Closes the rear of a small underwater thruster and lets its cable out.
- Mouth of the can: 50 mm outside; a 46 mm bore 6 mm deep, a cone 1.5 mm long, then a 45 mm sealing bore from 7.5 to 13.5 mm.
- Three M3 threads pass radially through the can's wall, 3 mm from its end, at 0, 120 and 240°.
- The 6 mm cable leaves sideways at 0°, through an M12 x 1.5 gland that needs an 18 mm flat seat.
- Inside, plugs on a circuit board stand up to 6 mm below the can's end. The cable's jacket ends in the gland; its cores, a 4 mm bundle, must bend round to them at a radius of 12.5 mm.
- The cable is already connected when the cap goes on, so the cap can't be turned.
- It may stand out 35 mm at most; upright thrusters hang close above the pool floor.
- 0.1 MPa outside; chlorinated water.
- Five a year.

Because the cap can't turn, a screw thread is out: it pushes straight in. Water pressure then helps, holding it on its shoulder with 0.1 × 1,590 mm² = 159 N. Three set screws in the can only have to resist a tug on the cable, and their tips stand in dimples that also hold the gland's direction. As these are evenly spaced, the cap would fit 120° or 240° out too, so point the gland to 0° before pushing it in.

I turn it from acetal, which machines cleanly, doesn't rust and needs no coating. Chlorine slowly attacks it, though, so rinse the cap after use and replace it once its surface chalks or cracks. One O-ring of 2 mm cord lies 10 mm behind the shoulder in a groove 1.6 mm deep from the bore, for a 20% squeeze.

The cap stands out 27 mm, with a 16 mm radius at its end. Inside it is bored to 34 mm, opening to 38 mm at the mouth, so the cable's cores have room to turn. The gland's flat lies 22 mm from the axis, which leaves 5 mm of wall for its thread.

The model, in CadQuery:

```python
"""Thruster cap. Goes straight in without turning, while the plugged cable slides back through the loose gland.
Z runs from the cap's tip toward the can, whose end lies at z = 27."""

import math
import cadquery as cq

PORT = 12  # M12 x 1.5 cable gland
PORT_SPOT = 18  # spot face
SPIGOT_L = 13
GROOVE_W, GROOVE_DEPTH = 2.8, 1.6  # for a 2 mm O-ring, from the bore that it seals on
CAN_D = 50
CAP_L = 27
CAP_R = 16
CAP_BORE, CAP_MOUTH, CAP_FLOOR, CAP_STEP = 34, 38, 9, 25
CAP_FIT = (46, 6, 45, 10)  # the cap is pushed in: bore and length of its collar, sealing bore, depth of the O-ring
CAP_SCREW_AT, CAP_SCREW_R, CAP_SCREW_ANGLES = 3, 21, (0, 120, 240)  # flush set screws, whose tips stand in the collar
CAP_PORT_AT, CAP_PORT_R = 17, 22


def push_spigot(fit, at=0):
    """A pushed-in cap's spigot from its shoulder on: collar, land and O-ring groove, with 0.1 of play."""
    collar, length, bore, ring = fit
    land, groove, half = bore - 0.1, bore - 2 * GROOVE_DEPTH, GROOVE_W / 2
    steps = [(collar - 0.1, 0), (collar - 0.1, length - 0.5), (land, length), (land, ring - half), (groove, ring - half), (groove, ring + half), (land, ring + half),
             (land, ring + 2.5), (land - 1, ring + 3)]
    return [(d, at + z) for d, z in steps]


def dimple_sizes(m, depth):
    """A set screw's seat, in whose 118 degree cone the rim of the flat tip stands at that depth: diameter, depth of the wall, height of the cone."""
    d, slope = m + 0.2, 1 / math.tan(math.radians(59))
    return d, depth - (d - 0.76 * m) / 2 * slope, d / 2 * slope


def dimple(r, angle, z, m, depth):
    d, wall, cone = dimple_sizes(m, depth)
    return (
        cq.Workplane("XZ")
        .polyline([(r, z), (r, z + d / 2), (r - wall, z + d / 2), (r - wall - cone, z)])
        .close()
        .revolve(360, (0, z), (1, z))
        .rotate((0, 0, 0), (0, 0, 1), angle)
    )


def gland_port(body, r, z, wall):
    """A spot face and a gland's thread, square to the axis."""
    port = cq.Workplane("YZ", origin=(r, 0, z))
    return body.cut(port.circle(PORT_SPOT / 2).extrude(5)).cut(port.circle(PORT / 2).extrude(-(wall + 3)))


def thruster_cap_blank():
    tip = CAP_L + SPIGOT_L
    steps = [(CAN_D, CAP_L - 0.3), (CAN_D - 0.6, CAP_L), *push_spigot(CAP_FIT, CAP_L), (CAP_MOUTH, tip), (CAP_MOUTH, CAP_STEP + 1.5), (CAP_BORE, CAP_STEP - 1),
             (CAP_BORE, CAP_FLOOR), (0, CAP_FLOOR)]
    return (
        cq.Workplane("XZ")
        .lineTo(CAN_D / 2 - CAP_R, 0)
        .tangentArcPoint((CAN_D / 2, CAP_R), relative=False)
        .polyline([(d / 2, z) for d, z in steps], includeCurrent=True)
        .close()
        .revolve(360, (0, 0), (0, 1))
    )


cap = gland_port(thruster_cap_blank(), CAP_PORT_R, CAP_PORT_AT, CAP_PORT_R - CAP_BORE / 2)
for angle in CAP_SCREW_ANGLES:
    cap = cap.cut(dimple(CAP_FIT[0] / 2, angle, CAP_L + CAP_SCREW_AT, 3, CAP_FIT[0] / 2 - CAP_SCREW_R))

result = cap
```
